The vibrating beam hangs from rubber mounts, and its 3 mm deck is too thin to bolt them to. Design the bridge that carries the two mounts halfway out on the beam's left half; one a machine, 60 a year.

Datum: x 0 at the bridge's middle, with x to the left; y 0 at the front face of the beam's front wall, with y rearward; z 0 on the deck. The wall is 5 thick and rises to z 27, with holes for M8 at x ±45, z 11. Behind it a steel block, 120 by 25, stands on the deck with its top at z 35 and M10 threads at x ±45, y 163.5.

The mounts are 50 across, take M10 bolts from below, and stand at x 25, y 23 and 130. The bracket above can suit your height. They carry 0.55 kN between them, plus up to 0.45 kN reversing at 60 Hz. Wet concrete covers all this.

It spans from the front wall to the block, so the load goes into the stiff front wall and, through the block, into a long stretch of deck. One bend does it: S235 plate, 6 mm thick and 130 wide, laser-cut and folded into an angle. The short leg lies on the wall's front face with two 9 mm holes; the long leg rests on the block at z 35 with two of 11.

The bend's inner radius is 7.5. With the underside at z 35 it begins at 27.5, just above the wall's edge, so the leg lies flat.

Each mount puts up to 0.5 kN on the plate. The worst moment is 16 N m, at the rear mount's hole, and over 119 mm of remaining width that is about 22 MPa, low enough for endless shaking. The 130 width takes both bolt pairs and lets the 50 mm mounts sit 25 off the middle.

The model, in FreeCAD:

```python
"""Left link. The brief's datum, on the wall's front face and the deck, lies at y = -968, z = 93 here."""

import math
import FreeCAD as App
import Part
from FreeCAD import Vector

BEAM_WALL = -968
BRACKET_X = 680
LINK_X, LINK_W, LINK_T, LINK_Z, LINK_END, LINK_MOUNTS, BLOCK, BLOCK_BOLTS = 655, 130, 6, 128, -790, (-945, -838), (25, 120), (-45, 45)
LINK_BEND = 7.5  # inside radius of the fold
UP = Vector(0, 0, 1)
FORE = Vector(0, -1, 0)


def bore(d, at, way, depth):
    return Part.makeCylinder(d / 2, depth, Vector(*at), way)


LINK_BOLT, LINK_BOLTS = 8, [(x, 104) for x in BLOCK_BOLTS]  # a ring spanner passes between their nuts and the deck
BLOCK_Y = LINK_END - BLOCK[0] / 2 - 2


def link_section():
    """Draws the section of the folded sheet, on the link's low x side."""
    x = -LINK_W / 2
    centre = Vector(x, BEAM_WALL + LINK_BEND, LINK_Z - LINK_BEND)
    diagonal = Vector(0, -math.sqrt(0.5), math.sqrt(0.5))
    inner, outer = LINK_BEND, LINK_BEND + LINK_T

    wall_in = Vector(x, BEAM_WALL, 84)
    wall_out = Vector(x, BEAM_WALL - LINK_T, 84)
    end_in = Vector(x, LINK_END, LINK_Z)
    end_out = Vector(x, LINK_END, LINK_Z + LINK_T)
    inner_start = centre + FORE * inner
    inner_end = centre + UP * inner
    outer_start = centre + UP * outer
    outer_end = centre + FORE * outer

    edges = [
        Part.LineSegment(wall_in, inner_start),
        Part.Arc(inner_start, centre + diagonal * inner, inner_end),
        Part.LineSegment(inner_end, end_in),
        Part.LineSegment(end_in, end_out),
        Part.LineSegment(end_out, outer_start),
        Part.Arc(outer_start, centre + diagonal * outer, outer_end),
        Part.LineSegment(outer_end, wall_out),
        Part.LineSegment(wall_out, wall_in),
    ]
    return Part.Face(Part.Wire([e.toShape() for e in edges]))


def link(offset):
    """Bridges the beam; the bracket's mounts lie offset from its middle."""
    bridge = link_section().extrude(Vector(LINK_W, 0, 0))
    holes = [bore(LINK_BOLT + 1, (x, BEAM_WALL, z), FORE, LINK_T) for x, z in LINK_BOLTS]
    for x, y in [(x, BLOCK_Y) for x in BLOCK_BOLTS] + [(offset, y) for y in LINK_MOUNTS]:
        holes.append(bore(11, (x, y, LINK_Z), UP, LINK_T))
    return bridge.cut(holes)


result = link(BRACKET_X - LINK_X)
Part.show(result)
```
